Our pool cleaner charges through a round port in its roof. We need a cap that keeps water and sand out of it and can't get lost.

Datum: the port's centre, at the roof's outer face. The bore is 14 mm across, tapering to 13.7 at its floor, 11 mm down. Two 2 mm pins stand 3.2 mm either side of the centre and end 6.5 mm below the roof. A key on the bore's wall ends 7 mm below. The port's collar is about 18 mm across, in a roof hole of 18.6. The roof is 2.5 mm thick and has a 3.2 mm hole 23 mm to the left.

Except toward that hole, stay within 17 mm of the centre, because a knob is near. The owner opens it with wet fingers after every run, in chlorine and sun, at depths to 2 m. 150,000 a year.

Opened daily and never to be lost, the cap has to be plug, strap and anchor in one. Silicone does all three and stands chlorine and sun.

The plug is a ring 14.6 mm across in a 14 mm bore, so it is squeezed by at least 0.6 mm. Its wall is only 1.8 mm, which lets it give way to a finger's push. It reaches 6 mm down, 1 mm short of the key and 0.5 mm short of the two pins.

The flat top is 1.6 mm thick and 21.6 mm across, enough to cover the gap between collar and roof as well. A round tab on one side reaches 13.8 mm from the centre. It lies flat on the roof, so by itself it would offer wet fingers only its 1.6 mm edge, and they couldn't get under it. So a grip 8 mm long, 2.5 mm thick and 10 mm high stands on the middle of the tab, to be pinched between finger and thumb. Its length points away from the centre, so that a pull lifts the tab's edge and doesn't just fold the grip.

A strap 7 mm wide leads to the hole 23 mm away. There a 3 mm peg with a 4.4 mm barb is pulled through the roof and stays. A cone alone would offer nothing to pull: it would stick in the 3.2 mm hole with its tip 0.8 mm into the 2.5 mm roof. So the cone runs out into a tail 2.5 mm thick and 15 mm long, of which 13 mm stands out inside when the cone meets the hole. The tail is pulled from inside before the roof goes onto the cleaner, and then cut off at the cone. The barb is soft enough to strip out of a plain two-part mould.

The model, in CadQuery:

```python
"""Port cap."""

import cadquery as cq

WALL = 2.5
PEG_D, PEG_BARB = 3, 4.4
TAIL_D, TAIL_L = 2.5, 15  # cut off once the peg is through
PORT_D = 14
TETHER = 23


def turned(*corners):
    """An outline of (radius, z) revolved about z."""
    return cq.Workplane("XZ").polyline(corners).close().revolve(360, (0, 0, 0), (0, 1, 0))


def barbed_peg(at, z0, z1):
    """A rubber peg that is pulled by its tail through a wall whose far face lies at z1."""
    way = 1 if z1 > z0 else -1
    return turned((0, z0), (PEG_D / 2, z0), (PEG_D / 2, z1), (PEG_BARB / 2, z1), (PEG_BARB / 2, z1 + way * 0.5),
                  (TAIL_D / 2, z1 + way * 2.8), (TAIL_D / 2, z1 + way * (2.8 + TAIL_L)),
                  (0, z1 + way * (2.8 + TAIL_L))).translate(at)


r = PORT_D / 2 + 0.3
cap = (
    cq.Workplane("XY")
    .circle(r + 3.5)
    .extrude(1.6)
    .union(cq.Workplane("XY").center(-TETHER / 2, 0).slot2D(TETHER + 7, 7).extrude(1.6))
    .union(cq.Workplane("XY").center(0, -r - 2).circle(4.5).extrude(1.6))  # pull tab
    .union(cq.Workplane("XY", origin=(0, -r - 2, 1.6)).rect(2.5, 8).extrude(10))  # grip on the tab
    .union(turned((r - 1.8, 0), (r, 0), (r, -5), (r - 0.6, -6), (r - 1.7, -6)))
    .union(barbed_peg((-TETHER, 0, 0), 0, -WALL))
)

result = cap
```
